Joins one end of a travelling granite beam to its saddle. The datum lies 0.5 mm inward of the saddle's middle; x is the travel direction, y points inward.

- Saddle top below: 256 x 90 mm, M8 threads at x = ±101, y = 17, −8 and −33 mm. One of the two saddles has a 10 mm dowel at the datum, standing 15 mm proud.
- Beam above: 140 mm wide in x, M10 inserts at (±45, ±22) mm, and 10 mm dowel bushes at (±22, 0). Their spacing isn't exact.
- Inward: a 12 mm coil plate, screwed and dowelled to the saddle's inner edge at y = 44.5 mm. It stands 23 mm above the saddle's top, along nearly the whole length.
- The beam must turn about the saddle's dowel until square, with 1 mm of play each way at the screws, then be clamped from above.
- Loads: 1.4 kN down, and 3 kN along x when the bridge runs into its end dampers.
- 24 a year.

Two joints share this block: a fixed one to the stone and an adjustable one to the saddle. It is milled from 6061 bar, underside first, to 256 x 88.5 x 25 mm.

Stone side: four M10 screws come from below, with heads sunk 11 mm so that the underside lies flat. Two dowels locate it, one in a hole and one in a slot 4 mm longer than wide, which absorbs the bushes' spacing.

Saddle side: a single 10 mm hole in the underside is the pivot. The six M8 screws pass through 10 mm holes, which gives the 1 mm of play, and washers bridge them. At ±101 mm they stand clear of the 140 mm beam, so a key reaches them from above until the beam's covers are on. With 10 kN of clamping each and friction of 0.15 they hold 9 kN, against 3 kN at the dampers.

To use that play, the block needs room at the coil plate. Flush with the saddle, at y = 44.5 mm, its inner edge would lie flat against that plate, with no gap to turn or shift inward. 1 mm at the screws, at x = ±101 mm, becomes up to 1.3 mm at the block's ends, at ±128 mm. So this edge is set back by 1.5 mm, to y = 43 mm, which leaves the block 88.5 mm wide.

The model, in CadQuery:

```python
"""Beam seat."""

import cadquery as cq

SIDES = (-1, 1)
LEAD_IN = 0.5
DOWEL_SLOT = 4  # of two dowels, one stands in a slot that is so much longer than wide
DOWEL_D = 10
M10_CLEAR, M10_SINK = 11, 18  # ISO 273 medium
WASHER_T, WASHER_HOLE, WASHER_SINK = 1.6, 10, 19  # M8
SADDLE_L = 256
SADDLE_IN = 44.5
SADDLE_OUT = 45.5
SADDLE_MID = (SADDLE_IN - SADDLE_OUT) / 2
SEAT_T, SEAT_SCREW_SUNK, SEAT_BOLT_SUNK, SEAT_DOWEL_DEPTH = 25, 9, 11, 15.5
SEAT_GAP = 1.5  # from the seat's inner edge to the coil plate, as 1 of play at the screws is 1.3 at the seat's ends
SEAT_SCREWS = [(s * 101, -y) for s in SIDES for y in (-17, 8, 33)]
SEAT_BOLTS = [(s * 45, t * 22) for s in SIDES for t in SIDES]
SEAT_DOWELS, SEAT_PIVOT = [(s * 22, 0) for s in SIDES], (0, 0)  # two pin a seat to the stone, one in a hole and one in a slot; the beam is squared about one in the right saddle


def saddle_block(t, gap=0):
    """A block of the saddle's outline, whose inner edge is set back by the gap."""
    return (
        cq.Workplane("XY")
        .center(0, SADDLE_MID - gap / 2)
        .rect(SADDLE_L, SADDLE_IN + SADDLE_OUT - gap)
        .extrude(t)
        .edges("|Z")
        .fillet(2)
    )


def make_beam_seat():
    """Pinned to the stone. On the saddle its screws have 1 of play all round, until the beam is square and they are tightened from above."""
    hole, slot = SEAT_DOWELS
    plate = saddle_block(SEAT_T, SEAT_GAP)

    # Clearance holes, counterbored so that each head lies sunk deep, on a washer
    plate = (
        plate.faces(">Z")
        .workplane(origin=(0, 0, 0))
        .pushPoints(SEAT_SCREWS)
        .cboreHole(WASHER_HOLE, WASHER_SINK, SEAT_SCREW_SUNK + WASHER_T)
    )
    plate = (
        plate.faces("<Z")
        .workplane(origin=(0, 0, 0))
        .pushPoints(SEAT_BOLTS)
        .cboreHole(M10_CLEAR, M10_SINK, SEAT_BOLT_SUNK)
    )

    # For two dowels: a hole of H7, and a slot that points at it, so that their distance needn't be exact
    plate = (
        plate.faces(">Z")
        .workplane(origin=(0, 0, 0))
        .pushPoints([hole])
        .cskHole(DOWEL_D, DOWEL_D + 2 * LEAD_IN, 90, depth=SEAT_DOWEL_DEPTH)
    )
    plate = (
        plate.faces(">Z")
        .workplane(origin=(0, 0, 0))
        .pushPoints([slot])
        .slot2D(DOWEL_D + DOWEL_SLOT, DOWEL_D)
        .cutBlind(-SEAT_DOWEL_DEPTH)
    )
    x, y = slot
    rim = cq.selectors.BoxSelector(
        (x - DOWEL_D / 2 - DOWEL_SLOT, y - DOWEL_D / 2 - 1, SEAT_T - 1),
        (x + DOWEL_D / 2 + DOWEL_SLOT, y + DOWEL_D / 2 + 1, SEAT_T + 1),
        boundingbox=True,
    )
    plate = plate.edges(rim).chamfer(LEAD_IN)

    return (
        plate.faces("<Z")
        .workplane(origin=(0, 0, 0))
        .pushPoints([SEAT_PIVOT])
        .cskHole(DOWEL_D, DOWEL_D + 2 * LEAD_IN, 90, depth=SEAT_DOWEL_DEPTH)
    )


result = make_beam_seat()
```
